- Clamps a tailstock to a slotted deck when a spring cylinder pulls it up, and lets it slide when pushed down 1.5 mm.
- Datum: the deck's top. The deck is 24.5 mm thick, with a slot 22 mm wide; below it a channel 48 mm deep is free, from 22 mm on one side of the slot's middle, where a toothed rack runs, to 52 mm on the other.
- Above, a pad fixed to the tailstock has a pocket of 130.4 x 42.4 mm with 8.2 mm corners, from 0.2 to 25 mm up. The space over it is clear to 50 mm.
- The cylinder's rod ends in an M24 thread, 28 mm long. Its shoulder seats 48 mm above the datum when free.
- Pull 80 kN; the rod's joint is preloaded to 120 kN.
- Along the slot, 9.6 kN of friction must pass from the part into the pad.
- Greasy, with metal powder.
- 60 a year.

The key has to pull on the deck's underside and also pass its grip sideways into the pad, so it has a broad part at each end of a narrow neck. It is sawn from C45 flat bar, 140 x 50 mm, and milled all over, since rolled faces are too rough a fit for the pocket.

- Neck: 21.4 mm wide, so it runs free in the slot with 0.3 mm each side. 80 kN on 21.4 x 130 mm is 29 MPa.
- Foot: 28 mm high, its shoulders 1.5 mm under the deck when free. Two ledges of 10 x 130 mm press with 31 MPa.
- Head: 130 x 42 mm with 8 mm corners, 0.2 mm free in the pocket all round. It bears 9.6 kN on its end, at about 16 MPa. Its underside stays 1 mm clear of the deck.
- Thread: M24, 33 mm deep, takes the whole 28 mm of the rod.

Blackening protects it without adding thickness to the fits.

CAD program (CadQuery, mm):

```python
"""T key, drawn free. The deck's top, the datum, lies at z = 420, and the slot runs along x."""

import cadquery as cq

PLATE = 25
GRIND = 0.5
DECK_TOP = 420
SLOT_WIDTH = 22
DECK_UNDER = DECK_TOP + GRIND - PLATE
ROD_THREAD = (24, 28)
KEY_HALF, KEY_CORNER, KEY_FOOT, KEY_HEAD = (65, 21), 8, 28, (421, 468)
TONGUE, KEY_LIFT = SLOT_WIDTH - 0.6, 1.5  # the neck runs free in the slot
PITCH = {3: 0.5, 4: 0.7, 5: 0.8, 6: 1, 8: 1.25, 10: 1.5, 12: 1.75, 16: 2, 20: 2.5, 24: 3}


def tapped(size, length):
    """The profile of a blind tapped hole that goes down from z = 0."""
    pitch = PITCH[size]
    core, depth = (size - pitch) / 2, length + 2 * pitch
    return [(0, 0), (size / 2, 0), (size / 2, -length), (core, -length), (core, -depth), (0, -depth - 0.6 * core)]


KEY_SHOULDER = DECK_UNDER - KEY_LIFT

length, width = (2 * half for half in KEY_HALF)

foot = (
    cq.Workplane("XY")
    .workplane(offset=KEY_SHOULDER - KEY_FOOT)
    .rect(length, width)
    .extrude(KEY_FOOT)
)
neck = (
    cq.Workplane("XY")
    .workplane(offset=KEY_SHOULDER)
    .rect(length, TONGUE)
    .extrude(KEY_HEAD[0] - KEY_SHOULDER)
)
head = (
    cq.Workplane("XY")
    .workplane(offset=KEY_HEAD[0])
    .rect(length, width)
    .extrude(KEY_HEAD[1] - KEY_HEAD[0])
    .edges("|Z")
    .fillet(KEY_CORNER)
)
rod_hole = (
    cq.Workplane("XZ", origin=(0, 0, KEY_HEAD[1]))
    .polyline(tapped(ROD_THREAD[0], ROD_THREAD[1] + 5))
    .close()
    .revolve(360, (0, 0), (0, 1))
)

result = foot.union(neck).union(head).cut(rod_hole)
```
